A charging socket under a pool cleaner needs a cover that keeps chlorinated water and grit off its contacts at 2 m depth, comes off with wet fingers before each charge and can't get lost; 20,000 a year. Measured downward from the socket's flange, its barrel is 12 mm across and 5 mm long, with a bead of 12.8 mm at 4.1 to 4.6 mm. A post for a 2.9 mm screw ends 3.5 mm down, 53 mm from the socket's axis, and nothing may reach more than 9 mm down, where the deck lies when the machine's cover, which carries the socket, is lifted off and set down.

Silicone stretches over the bead, stays soft in chlorine and sun, and lets cap, pull tab and strap be pressed as one piece, so there is no joint to tear.

The bore is 11.6 to 11.7 mm on a barrel of 12 mm, so the wall grips all round. A groove inside drops over the bead, which the owner feels as a snap. Water pressure at depth only pushes the cap further on.

The end is 1.7 mm thick and the whole cap 7 mm high, 2 mm short of the deck.

The strap is 1.5 mm thick and 5 mm wide, thin enough to fold aside during charging. Its eye is 10 mm across with a 3 mm hole for the screw. A tab 8 mm wide on the side of the cap gives the fingers something to pull. Tab and strap have the same upper face, which is the mould's parting line.

CAD program (OpenSCAD, mm):

```openscad
// Socket cap.

$fn = 96;

CUP_Z = 24;
SOCKET_X = -37;
SOCKET_D = 12;
TETHER_X = 16;
TETHER_Z = 18.5;
TETHER_T = 1.5;
TETHER_W = 5;
SOCKET_FLANGE_T = 2;

eps = 0.01;

module rounded_rectangle(x, y, r) {
    offset(r = r) square([x - 2 * r, y - 2 * r], center = true);
}

// Snapped over the bead of the socket's barrel, up to its flange at z = 0; a tab pulls it off, and a strap ties it to the screw's post.
module socket_cap() {
    r = SOCKET_D / 2;
    eye = TETHER_X - SOCKET_X;
    strap = TETHER_Z - CUP_Z + SOCKET_FLANGE_T;

    translate([0, 0, strap - TETHER_T])
        difference() {
            linear_extrude(height = TETHER_T) {
                translate([0, r + 5]) rounded_rectangle(8, 12, 3);
                translate([0, -TETHER_W / 2]) square([eye, TETHER_W]);
                translate([eye, 0]) circle(r = TETHER_W);
            }
            translate([eye, 0, -eps]) cylinder(r = 1.5, h = TETHER_T + 2 * eps);
            translate([0, 0, -eps]) cylinder(r = r + 1, h = TETHER_T + 2 * eps);
        }

    rotate_extrude()
        polygon([
            [0, -7], [r + 1.7, -7], [r + 2, strap], [r + 1.9, 0], [r + 0.3, 0],
            [r - 0.15, -0.6], [r - 0.2, -3.5], [r + 0.45, -4], [r + 0.45, -5.3], [0, -5.3]
        ]);
}

socket_cap();
```
